- Terminal of a battery pole: a cable lug is bolted to it, and it passes current and torque into a lead post.
- Datum: the contact face, depths measured downward.
- Lug: 8.4 mm hole, up to 4 mm thick. It is held by an M8 x 20 bolt with a 1.6 mm washer and a spring washer 2 mm thick when flat. The bolt may also be tightened with no lug fitted.
- Post: lead alloy, poured round the part from 11 mm depth downward, 24 mm across at its top.
- A plastic collar snaps on from above. Its lip has a 17.4 mm bore and lies 4.5 to 6.5 mm deep.
- Tightened to 12 N·m, about 7.5 kN of preload. Lead creeps under such pressure, so it must not carry the clamping force.
- 258 A for one hour.
- Acid mist, 15 years.
- 40,000 a year.

Bolt and lug must clamp on something harder than lead. Here the preload closes between the face and the thread, all in brass. The 18 mm face keeps about 163 mm² of contact, which gives 7500 / 163 = 46 MPa and 258 / 163 = 1.6 A/mm².

With the thickest lug the bolt reaches 20 - 7.6 = 12.4 mm in; with none, 16.4 mm. The M8 thread is 19 mm deep, so the bolt never bottoms, and the drill goes to 23 mm to give the tap room.

Below the 11 mm head, a knurled 16 mm shank sits in the lead. At its surface 12 N·m makes 1500 N, or about 2 MPa over 14 mm of knurl. A 3 mm groove locks it against pulling out. The groove starts where the thread ends, which leaves 3.1 mm of wall.

The collar's lip snaps over the 18 mm head into a 17.2 mm groove.

Every form can be made on a lathe, so C360, a free-cutting brass, is turned from bar. Tin plating keeps acid mist off it.

The part in CadQuery (millimetres):

```python
"""Insert. Origin on the pole face; the shank is knurled."""

import cadquery as cq

POLE_Z = 671
POST_TOP_Z = 660
INSERT_D, INSERT_L = 18, 28  # its face takes a cable lug M8 (DIN 46235)
KNURL_D, ANCHOR_D, ANCHOR_W, ANCHOR_AT, INSERT_CHAMFER = 16, 13, 3, 19, 0.5
CATCH_D, CATCH_AT, CATCH_W = 17.2, 4.2, 2.4  # the groove that the collar snaps into
BOLT_D = 8
THREAD_DEPTH, TAP_DRILL, DRILL_DEPTH = 19, 6.8, 23
INSERT_HEAD = POLE_Z - POST_TOP_Z


def ring(bore, outside, thick):
    return cq.Workplane("XY").circle(outside / 2).circle(bore / 2).extrude(thick)


body = (
    cq.Workplane("XY")
    .circle(INSERT_D / 2)
    .extrude(-INSERT_HEAD)
    .faces(">Z")
    .edges()
    .chamfer(INSERT_CHAMFER)
    .union(cq.Workplane("XY").circle(KNURL_D / 2).extrude(-INSERT_L))
)
for d, depth, width in ((CATCH_D, CATCH_AT, CATCH_W), (ANCHOR_D, ANCHOR_AT, ANCHOR_W)):
    body = body.cut(ring(d, 2 * INSERT_D, width).translate((0, 0, -depth - width)))

result = (
    body.faces(">Z")
    .workplane(origin=(0, 0, 0))
    .cskHole(BOLT_D, BOLT_D + 2 * INSERT_CHAMFER, 90, THREAD_DEPTH)
    .faces(">Z")
    .workplane(origin=(0, 0, 0))
    .hole(TAP_DRILL, DRILL_DEPTH)
)
```
